Where a robot's track rises from the first wheel to the sprocket, stones push the chain inward. This part backs the chain's outer half there; 24 a year.

Measure u up the ramp from the first wheel's axle, and v inward from the slats' inner face. The wheel has a radius of 45 mm, with its centre at u = 0, v = 45. A bearing housing of 46 mm radius surrounds the sprocket's axis at u = 291, v = 74.

Two 16 mm posts cross at u = 68 and 190, both at v = 44. The part lies flat on a metal bracket; 22 mm shoulders on the posts, 15.7 mm from the bracket's face, keep it there. Two M8 screw tips stand 1.7 mm out of it, at (u, v) = (119, 26) and (77, 12). From the bracket's face to the side of the chain's hinges there are 16.3 mm.

The steel slats slide along it in grit and water, without grease. Climbing a ledge can press one slat with 380 N on this side.

Steel slats slide here dry and dirty, so the part is HDPE, which needs no grease and takes up no water. At two a robot it is routed from sheet.

It is a rounded block, 172 mm along the ramp and 60 mm deep. It starts at u = 48, 3 mm clear of the wheel, and ends at 220, short of the bearing housing. The depth takes in both posts with 7.7 mm of plastic behind their 16.5 mm holes.

At 15 mm thick it leaves 1.3 mm beside the hinges, or 0.6 mm if it slides the 0.7 mm out to the posts' shoulders. Chamfers of 2 mm on both faces lead them in if the chain wanders. They leave an 11 mm wide track for the slats; 380 N on one 36 mm slat is then about 1 MPa, which is low for HDPE.

Two 10 mm holes clear the screw tips, so the guide lies flat on the bracket.

The part in CadQuery (millimetres):

```python
"""Outer ramp guide, drawn in the robot's side view: X runs aft, and Y up from the ground.

The first wheel's axle lies at (-382, 63.1); on_ramp turns the brief's (u, v) into this view.
"""

from math import asin, atan2, cos, degrees, dist, pi, radians, sin
import cadquery as cq


def shifted(places, by):
    return [(u + by[0], v + by[1]) for u, v in places]


PITCH = 38.1
SLAT_T = 3.1
KNUCKLE_D = 12.8
SLAT_UNDER = KNUCKLE_D / 2 - SLAT_T  # from the pin line out to the face that the wheels run on
CLEAT_H = 15
WHEEL_D = 90
DRIVE = (-538, 310)
POST_HOLE_D = 16.5
HINGE_LEAD = 2  # chamfer that leads the hinges in beside the guide
WHEEL_Z = CLEAT_H + SLAT_T + WHEEL_D / 2
WHEEL_PITCH, WHEEL_COUNT = 182, 6
WHEELS = [(-382 + WHEEL_PITCH * k, WHEEL_Z) for k in range(WHEEL_COUNT)]
BRACKET_HOLES = [(-88, 82), (-73, 40)]  # from the axle
RAMP_FROM, RAMP_TO, RAMP_DEPTH, RAMP_OUTER_T = 48, 220, 60, 15
RAMP_STATIONS = [(68, 44), (190, 44)]
SCREW_RELIEF_D = 10
TEETH = 12
PITCH_R = PITCH / 2 / sin(pi / TEETH)
TOOTH_TOP = PITCH_R * cos(pi / TEETH) + SLAT_UNDER  # from the sprocket's axis out to the slats' inner face


def slope(a, b):
    return degrees(atan2(b[1] - a[1], b[0] - a[0]))


RAMP_ANGLE = slope(WHEELS[0], DRIVE) + degrees(asin((TOOTH_TOP - WHEEL_D / 2) / dist(WHEELS[0], DRIVE)))


def on_ramp(up, inside):
    a, out = radians(RAMP_ANGLE), WHEEL_D / 2 - inside
    return (
        WHEELS[0][0] + up * cos(a) - out * sin(a),
        WHEELS[0][1] + up * sin(a) + out * cos(a),
    )


RAMP_POSTS = [on_ramp(*station) for station in RAMP_STATIONS]


def ramp_guide(thickness):
    return (
        cq.Workplane("XY")
        .box(RAMP_TO - RAMP_FROM, RAMP_DEPTH, thickness, centered=(True, True, False))
        .edges("|Z")
        .fillet(15)
        .faces("|Z")
        .edges()
        .chamfer(HINGE_LEAD)
        .rotate((0, 0, 0), (0, 0, 1), RAMP_ANGLE)
        .translate((*on_ramp((RAMP_FROM + RAMP_TO) / 2, RAMP_DEPTH / 2), 0))
        .pushPoints(RAMP_POSTS)
        .circle(POST_HOLE_D / 2)
        .cutBlind(thickness)
    )


# lies on the front bracket, and keeps the slats off it
result = (
    ramp_guide(RAMP_OUTER_T)
    .pushPoints(shifted(BRACKET_HOLES, WHEELS[0]))
    .circle(SCREW_RELIEF_D / 2)
    .cutBlind(RAMP_OUTER_T)
)
```
